A cook sets the height of a hanging grate by slipping a chain link over a hook on the tripod's leg. Design that hook. Each tripod has two, one pointing up and one down, with the slack wound in two turns round both: 6,000 a year.

The hook is fixed for good to the flat inner face of a 20 mm square steel leg; take that face as datum. The chain is 3 mm wire with 16 mm pitch, and its links are 6 mm wide inside. The hooked link pulls with 336 N (300 N of food, the rest grate and chains) along the leg, away from the hook's tip, and must not slip off when the grate swings. The same throat also has to hold the wound slack. Gloved hands use it beside a fire, outdoors. It is coated black, 0.08 mm a face.

The link has to pass over the hook's arm, so its 6 mm opening sets the thickness. Steel plate of 5 mm is 5.16 once coated and slips in freely.

The shape is a U with 6 mm arms and a 14 mm gap. The throat is 39 mm deep, which holds the hooked link with the wound slack beside it and keeps both well short of the tip. One arm has a nearly square heel and lies along the leg for a long weld. The free arm's heel is rounded by 12 mm and the tips by 2.5 mm.

Radii of 6 mm inside the throat guide the loaded link to the middle, 7 mm from the welded arm. There 336 N bends the 5 x 6 mm section with 2.35 Nm, or 78 MPa. Arms this slender are awkward to punch, so the hook is laser cut, then tumbled to break the edges that hands and chain touch.

The part in FreeCAD (millimetres):

```python
"""Chain hook. A U with its bottom at the origin; the square-heeled arm is welded along the tube."""

import FreeCAD as App
import Part
from FreeCAD import Vector

HOOK_W, HOOK_GAP, HOOK_H = 6, 14, 42  # width of its arms, gap between them, height of their tips; the throat takes three layers of chain
HOOK_T = 5  # plate that a link of the main chain drops over
HOOK_IN, HOOK_OUT = HOOK_GAP / 2, HOOK_GAP / 2 + HOOK_W
HOOK_CORNERS = [(HOOK_OUT, -HOOK_W / 2, HOOK_T / 2), (HOOK_OUT, HOOK_H, HOOK_T / 2), (HOOK_IN, HOOK_H, HOOK_T / 2), (HOOK_IN, HOOK_W / 2, HOOK_W),
                (-HOOK_IN, HOOK_W / 2, HOOK_W), (-HOOK_IN, HOOK_H, HOOK_T / 2), (-HOOK_OUT, HOOK_H, HOOK_T / 2), (-HOOK_OUT, -HOOK_W / 2, 2 * HOOK_W)]  # x, y, rounding

points = [Vector(x, y, 0) for x, y, rounding in HOOK_CORNERS]
hook = Part.Face(Part.makePolygon(points + points[:1])).extrude(Vector(0, 0, HOOK_T))
for x, y, rounding in HOOK_CORNERS:
    middle = Vector(x, y, HOOK_T / 2)
    corner_edge = min(hook.Edges, key=lambda edge: edge.CenterOfMass.distanceToPoint(middle))
    hook = hook.makeFillet(rounding, [corner_edge])

result = hook
Part.show(result)
```
